- A small servo motor stands on a steel lid in a robot's wrist, under a plastic cap that is open below. This piece closes the gap between the cap's lower edge and the lid against coolant mist.
- Datum: the lid's centre line (x = 0); y runs from the front toward the wall to which the cap is screwed.
- Lid: flat, 96 mm wide, its front edge at y = 14.
- Cap edge: 2 mm thick, three-sided. Its front lies at y = 16 to 18, its sides between x = 44.5 and 47.4. It ends 1.8 mm above the lid at the wall, and rises to 2.25 mm above it at the front.
- Motor: 40 mm square, from y = 20 to 60.
- Screw recesses in the lid, 7.5 mm wide, at (±39, 29) and (±39, 51), must stay open.
- Another seal stands upright on the wall and begins at y = 67. The cap, once screwed on, squeezes it back to y = 68.
- 400 a year.

The cap is screwed to the wall, not to the lid, so nothing clamps its lower edge down, and the seal has to fill the gap with little force. Closed-cell foam, 3 mm thick and squeezed to 1.8 at the wall and 2.25 at the front, does so: even there it gives up a quarter of its thickness. It sticks to the lid, so it cannot slide as the cap goes on.

It is a U in one piece, die-cut, so there are no joints at the two front corners. Each limb is 5 mm wide:

- The sides run from x = 43 to 48. They cover the cap's edge on both sides and stay 0.25 mm clear of the screw recesses, so the lid can be unscrewed without cutting the foam.
- The front runs from y = 14.5 to 19.5, 1.5 mm beyond the cap's edge on either side and 0.5 mm from the motor.

The limbs end at y = 68.5. The upright seal begins at y = 67, but the cap squeezes it back to y = 68, so limbs that only butted against it at first would leave a gap of up to 1 mm at each rear corner, and let the mist in there. These press 1.5 mm into the seal when they are stuck down, and still 0.5 mm once the cap is screwed on.

CAD program (CadQuery, mm):

```python
"""Motor cap sill. Foam on the gear lid, under the cap's open edge."""

import cadquery as cq

FOAM_T, FOAM_SEAT, FOAM_WIDTH = 3, 2, 5  # gaskets of the moulded covers, free and seated
TILT_BACK = 70
LID_WIDTH = 96
MOTOR_CAP_HEIGHT = 52

# The limbs press 0.5 into the upright gasket, as the cap squeezes it
front, rear = TILT_BACK - FOAM_SEAT - MOTOR_CAP_HEIGHT - 1.5, TILT_BACK - FOAM_SEAT + 0.5
inner = LID_WIDTH / 2 - FOAM_WIDTH
sill = (
    cq.Workplane("XY")
    .polyline([
        (-LID_WIDTH / 2, front),
        (LID_WIDTH / 2, front),
        (LID_WIDTH / 2, rear),
        (inner, rear),
        (inner, front + FOAM_WIDTH),
        (-inner, front + FOAM_WIDTH),
        (-inner, rear),
        (-LID_WIDTH / 2, rear),
    ])
    .close()
    .extrude(FOAM_T)
)

result = sill
```
